To keep a welding robot's torch cable off its forearm, the cable hangs from a bought spring, and this part holds the spring up. It stands upright in a clamp 22 mm high on top of the elbow housing. The spring's clip grips 8 mm round bar and belongs about 525 mm ahead of the clamp's bore and 300 mm above its underside. Allow 20 N there, which includes the jerks of the moving arm. The clip must not slip off the free end, and people will knock against it. One per robot, 400 a year.

The clip asks for 8 mm round bar, so one bent bar can be post, boom and end stop together. At the clamp, 20 N at 525 mm is 10.5 N m, and 10,500 / (π × 8³ / 32) = 209 MPa. Mild steel with a yield of 235 would stay bent after the first knock; tempered 42CrMo4 springs back. The bar rises 294 mm, turns forward through 93° on a 30 mm radius, and runs on straight for 560 mm, falling by 3°. The clip sits 494 mm along that run. Beyond it a hook of 16 mm radius turns down by 60°, which stops the clip and takes the bar's end out of the way. Cut square, that end would have a sharp rim that can cut whoever knocks against it, so the rim is rounded to a 2 mm radius. The surface is blackened.

CAD program (OpenSCAD, mm):

```openscad
// Hanger rod.

$fn = 96;
eps = 0.01;

HANGER_D = 8;
HANGER_RISE = 294;
HANGER_RADIUS = 30;
HANGER_BEND = 93;
HANGER_REACH = 560;
HOOK_RADIUS = 16;
HOOK_BEND = 60;
HOOK_L = 4;
HOOK_ROUND = 2;  // radius of the free end's rim, which people knock against

// A length of rod along +z, with its children at the far end.
module straight(length) {
    translate([0, 0, -eps])
        cylinder(d = HANGER_D, h = length + 2 * eps);
    translate([0, 0, length])
        children();
}

// A bend from +z towards -y, with its children at the far end.
module bend(radius, angle) {
    translate([0, -radius, 0]) {
        rotate([90, 0, 90])
            rotate_extrude(angle = angle)
                translate([radius, 0])
                    circle(d = HANGER_D);
        rotate([angle, 0, 0])
            translate([0, radius, 0])
                children();
    }
}

module free_end() {
    rotate_extrude()
        union() {
            translate([0, -eps])
                square([HANGER_D / 2, HOOK_L - HOOK_ROUND + eps]);
            square([HANGER_D / 2 - HOOK_ROUND, HOOK_L]);
            translate([HANGER_D / 2 - HOOK_ROUND, HOOK_L - HOOK_ROUND])
                circle(HOOK_ROUND);
        }
}

// In the forearm's side plane, from the rod's foot.
module rod() {
    cylinder(d = HANGER_D, h = HANGER_RISE + eps);
    translate([0, 0, HANGER_RISE])
        bend(HANGER_RADIUS, HANGER_BEND)
            straight(HANGER_REACH)
                bend(HOOK_RADIUS, HOOK_BEND)
                    free_end();
}

rod();
```
